Two toggle switches on the control panel of a 110 V milling-table power feed have metal levers that the operator touches, so one part must bond both steel cases to the unit's earth. Seen from the front and measured from the direction knob's axis, x right and y up, their M6 bushes stand at (9, 33) and (−17, 33), each on a 13.2 × 7.9 mm case with a nut 8 mm across flats that tightens down toward it. A 0.75 mm² copper earth lead arrives from behind at (20, 33), a 3.15 A breaker protects the supply, and neighbouring parts leave free the strip from y = 25.5 to 37.5 and x = −26 to 26; the yearly need is 5,000.

A flat brass strip, 47 × 8.6 × 0.3 mm, reaches both switches and the lead. It is pierced and blanked in one stroke, then tinned, so that it solders easily and its contact faces don't tarnish.

Two 6.2 mm holes, 26 mm apart, drop over the bushes. Each nut then clamps the strip straight onto the steel case, with no plastic in the earth path. At 0.3 mm it can flex if the two cases sit at slightly different heights.

The width covers the 7.9 mm cases and stays 0.2 mm inside the free strip's upper edge. The narrowest section is beside a bush hole, where two webs of 1.2 mm leave 2 × 1.2 × 0.3 = 0.72 mm². At the breaker's 3.15 A that is 4.4 A/mm², but a live wire that touches a case drives far more until the breaker opens. At an assumed 100 A for 0.1 s the webs see 139 A/mm², and brass (0.062 Ω mm²/m, 3.2 J/cm³K) warms by 139² × 0.062 × 0.1 / 3.2 = 37 K, which they stand. The heat grows with the square of the current, so the supply's own fault current and the breaker's time at it must be put into this sum before the strap is released. The centre of the 2 mm eye for the lead lies 4.4 mm beyond the nearer switch case, so the joint is soldered clear of it.

CAD program (FreeCAD, mm):

```python
"""Earth strap. Bonds the metal bushes of both toggle switches."""

import FreeCAD as App
import Part
from FreeCAD import Vector

POWER_AT = (9, 33)
JOG_AT = (-17, POWER_AT[1])
STRAP = (47, 8.6, 0.3)
STRAP_EYE = (20, POWER_AT[1])

strap = Part.makeBox(*STRAP, Vector(-STRAP[0] / 2, POWER_AT[1] - STRAP[1] / 2, 0))
corners = [e for e in strap.Edges if e.BoundBox.ZLength > STRAP[2] / 2]
strap = strap.makeFillet(2, corners)

for places, d in (([POWER_AT, JOG_AT], 6.2), ([STRAP_EYE], 2)):
    for x, y in places:
        strap = strap.cut(Part.makeCylinder(d / 2, STRAP[2] + 2, Vector(x, y, -1)))

result = strap
Part.show(result)
```
